A strip of red warning lamps runs across the front of a robot's cabinet. Two clips hold it, each at the foot of an upright post. Measure from the clip's screw; up is along the post.

- The strip is 26 mm high, 13 above and 13 below the screw, and 6.6 thick. It lies on a flat rail face.
- Rail and post form one flush plane behind the strip. The post begins 22.5 above the screw and is 45 wide.
- One tapping screw, 2.9 mm, head 5.5 across, goes through clip and strip into the rail.
- Lamp windows, 12 mm in diameter, lie beside the screw, centred 12.5 to one side and 21.5 to the other. Don't cover them.
- The clip should press on the strip's full height, and a fitter must be able to hold it straight against the post with a fingertip while driving the screw.
- Indoors, but the robot carries UV-C lamps (254 nm), and shelves throw some of their light back at the clip; black. 40 a year.

The shape is a small step: over the strip, down to the post, then up along it. Folded metal would need tight bends on a narrow strip, and a mould is out of the question for 40 a year. Printing in black PA12 powder gives the step and the thick end in one piece, without supports. UV-C slowly makes PA12 brittle, from the surface inward. Only light thrown back reaches the clip, so PA12 stays, but look for cracks at the screw and the step whenever the lamps are changed, and replace a clip that shows any.

The nearer window's edge is 6.5 from the screw, so the clip is 8 wide and misses it by 2.5. That leaves 2.3 of material on each side of the 3.4 hole.

The arm over the strip is 3 thick and reaches from 14 below the screw to past the strip's top edge, so it bears on the whole height. The outer face slopes at the step, which makes that corner thicker than the arms.

The leg lies flat on the post up to 60 above the screw and keeps the clip upright. It ends in a pad, 13 × 10 and 6 thick, for the fingertip.

The part in CadQuery (millimetres):

```python
"""Bar clip."""

import cadquery as cq

BOARD_T = 1.6
BAR_H = 26
BAR_T = 5
CLIP_W, CLIP_T, CLIP_Z, CLIP_HEAD = 8, 3, (-14, 60), (13, 10)
CLEAR = {3: 3.4, 4: 4.5, 5: 5.5, 6: 6.6, 8: 9, 10: 11}


def make_bar_clip():
    """It lies over the strip and stands up against the post. Here y is up from the screw, and z points out from the rail's face."""
    over, step, (low, high) = BOARD_T + BAR_T, BAR_H / 2 + 1, CLIP_Z
    section = [(low, over), (step, over), (step, 0), (high, 0), (high, CLIP_T), (step + 2 * CLIP_T, CLIP_T), (step + CLIP_T, over + CLIP_T), (low, over + CLIP_T)]
    clip = cq.Workplane("YZ").polyline(section).close().extrude(CLIP_W / 2, both=True)
    head = (
        cq.Workplane("XY")
        .center(0, high - CLIP_HEAD[1] / 2)
        .rect(*CLIP_HEAD)
        .extrude(2 * CLIP_T)
        .edges("|Z")
        .fillet(3)
    )
    return (
        clip.union(head)
        .faces(">Z")
        .workplane(origin=(0, 0, 0))
        .hole(CLEAR[3])
    )


result = make_bar_clip()
```
